- Toothed seat that holds a belt's end by its teeth, inside a small holder. Six per robot, 600 a year.
- Belt: HTD 3M, 20 wide, with teeth 1.14 deep. The land between its teeth has to lie 3.2 above the holder's floor.
- Holder: a closed loop, open at both ends. Floor 18 long and 1.5 thick; inside 20.4 wide and 6.8 high, corners of radius 2.05. Only 0.6 is free under the holder.
- It goes in from an open end and must then stay put, with nothing to tighten. A plate 17 long presses the belt onto it from above.
- Pull: 195 N along the belt, either way.

The pull has to pass from the belt into the part and from there into the holder, and both can be done by shape. I mill it from 6061, since the tooth form and the hooks underneath both need a cutter.

The top has grooves 3 mm apart, 2 mm wide and 1.25 mm deep, so the belt's teeth don't touch bottom. Six lie under the pressing plate, or about 33 N a tooth.

Underneath, a lip at each end drops over the 18 mm floor. That makes the part 21 mm long. The lips are 1.5 mm deep and end level with the holder's underside. One lip takes the 195 N on about 21 mm², or 9 MPa. To go in, the 4.7 mm high part is lifted over the floor, which the 6.8 mm opening allows.

The lower edges are bevelled at 45 degrees to clear the holder's rounded corners. The holder's floor is flat over only 16.3 mm. With a bevel that starts 1.3 mm above the floor, the underside would be 17.4 mm wide, the part would ride on the corners and the belt's land would lie 3.28 mm above the floor, 0.08 mm too high. So the bevel starts 2.1 mm above the floor (`CLAMP_EDGE`). The underside is then 15.8 mm wide and clears even with the part pushed to one side.

The part in build123d (millimetres):

```python
"""Belt clamp."""

from functools import cache
from build123d import *

PITCH = 3
BELT_W = 20
GROOVE_R, GROOVE_DEEP = 1, 1.25
ANCHOR_L = 18
CLAMP_T, CLAMP_LIP, CLAMP_EDGE = 3.2, 1.5, 2.1  # toothed plate; its bevel clears the holder's rounded corners
DOWN = (Align.CENTER, Align.CENTER, Align.MAX)


def both_sides(half):
    return half + [(-x, *rest) for x, *rest in reversed(half)]


def outline(corners):
    """A face through corners (x, y) or (x, y, radius)."""
    with BuildSketch() as face:
        with BuildLine():
            Polyline(*[c[:2] for c in corners], close=True)
        make_face()
        for x, y, radius in (c for c in corners if len(c) > 2):
            fillet(face.vertices().sort_by_distance((x, y, 0))[0], radius)
    return face.sketch


CLAMP_L = ANCHOR_L + 2 * CLAMP_LIP
CLAMP_GROOVES = [k * PITCH - CLAMP_L / 2 for k in range(round(CLAMP_L / PITCH) + 1)]


@cache
def make_belt_clamp():
    """The toothed plate. Its lips drop over the ends of the sleeve's floor, and take the belt's pull; z = 0 is the top of its teeth."""
    side, low = BELT_W / 2, -CLAMP_T - CLAMP_LIP
    with BuildPart() as clamp:
        section = both_sides([(side - CLAMP_EDGE - CLAMP_LIP, low), (side, CLAMP_EDGE - CLAMP_T), (side, 0)])
        extrude(Plane.YZ * outline(section), amount=CLAMP_L / 2, both=True)
        with Locations((0, 0, -CLAMP_T)):
            Box(ANCHOR_L + 0.1, BELT_W, CLAMP_LIP, align=DOWN, mode=Mode.SUBTRACT)
        with BuildSketch(Plane.XZ):
            with Locations(*[(x, 0) for x in CLAMP_GROOVES]):
                SlotOverall(2 * GROOVE_DEEP, 2 * GROOVE_R, rotation=90)
        extrude(amount=BELT_W, both=True, mode=Mode.SUBTRACT)
    return clamp.part


result = make_belt_clamp()
```
